- Joins a truck's sensor column to the top of its steel bulkhead.
- Datum: the middle of the foot of the bulkhead's top tab, on its front face. Below it the bulkhead is wider. The tab is 254 mm wide and ends 35 above the datum.
- Four M8 screws come through the bulkhead from behind, at ±70 sideways and ±19 in height. They reach 10 mm past its front face.
- The column stands on two upright steel plates, 6 thick, whose inner faces are 96 either side of the middle. They meet the base edge-on.
- A speaker's bracket, 98 wide, is fixed to the middle of the base.
- Load: the column's 10 kg, and a person pulling with 200 N at its top, 568 above the datum.
- 300 a year.

The pull makes 200 N x 568 mm = 114 N m. With the screws 38 apart in height, each of the upper two holds about 1.5 kN.

A flat plate of S235, 8 thick, is laser cut and tapped in a jig. The threads have to be in this part, because the screws come from behind. At 8 mm they are as long as the screw is thick, with 2 of the screw showing.

The column's plates are welded on 26 outside the screws. Taking half the base's height for each upper screw, 1.5 kN bends 35 x 8 of plate to about 105 N/mm².

The base is 254 x 70, the same width as the tab and level with its top. That leaves 25 outside the column's plates for their welds.

CAD program (FreeCAD, mm):

```python
"""Column base. Drawn flat: x runs sideways and y is the height above the floor, 1262 at the datum; the face at z = 8 lies on the bulkhead."""

import FreeCAD as App
import Part
from FreeCAD import Vector

SIDES = (-1, 1)
BULKHEAD_Z = (20, 50, 1160, 1262, 1297)
BASE_T = 8
BASE_Y = 127
BASE_Z = 1227
BASE_SCREWS = [(s * 70, z) for s in SIDES for z in (1243, 1281)]


def holes(d, points):
    return [Part.makeCylinder(d / 2, BASE_T + 2, Vector(x, y, -1)) for x, y in points]


base = Part.makeBox(2 * BASE_Y, BULKHEAD_Z[4] - BASE_Z, BASE_T, Vector(-BASE_Y, BASE_Z, 0))
corners = [e for e in base.Edges if e.BoundBox.ZLength > BASE_T / 2]
base = base.makeFillet(3, corners)
base = base.cut(holes(8, BASE_SCREWS))

result = base
Part.show(result)
```
